On a demolition robot's arm, the pins at the elbow and at the two large rams pass through forks of plate only 5 or 8 mm thick. On the far side a welded collar lengthens the bearing; on the head's side nothing does yet. Provide that reinforcement.

- Pin: 20 mm, quenched and tempered steel, does not turn in the fork.
- Pin head: 28 mm in diameter. The pin's length allows 5 mm for this piece outside the fork.
- Load: up to 39 kN a pin, half of it on this side, with shocks from a breaker.
- The hole must line up with the fork's far side after welding.
- Wet and dusty.
- Four per machine, 200 a year.

Half of 39 kN on a 20 mm pin in a 5 mm plate presses with 196 MPa, and a breaker's shocks would soon hammer that hole oval. Doubling the thickness locally halves it to 98 MPa and costs far less than a thicker plate throughout.

So the piece is a flat ring, laser-cut from 5 mm S355, which takes up just the length that the pin allows. It is 32 mm in diameter. That leaves 6 mm of wall round the pin and a rim 2 mm wider than the head all round, and its edge gives the fillet weld a full circle.

The ring is tumbled first, since it stands proud where hands go. Its hole is reamed to 20 mm only after welding, in one pass with the plate and the far collar. Reamed earlier, it would be pulled out of line by the weld. A hole cut at the full 20 mm would leave the reamer nothing to cut, so the laser cuts it at 19 mm, which leaves 0.5 mm all round. The fork's plates and the far collar need the same allowance: their designers are asked to have these holes made at 19 mm too.

CAD program (CadQuery, mm):

```python
"""Pin doubler."""

import cadquery as cq

PIN_D = 20
COLLAR_D = 32
WALL = 5
REAMING = 1  # left on the hole's diameter, to be reamed out after welding

result = (
    cq.Workplane("XY")
    .circle(COLLAR_D / 2)
    .circle((PIN_D - REAMING) / 2)
    .extrude(WALL)
)
```
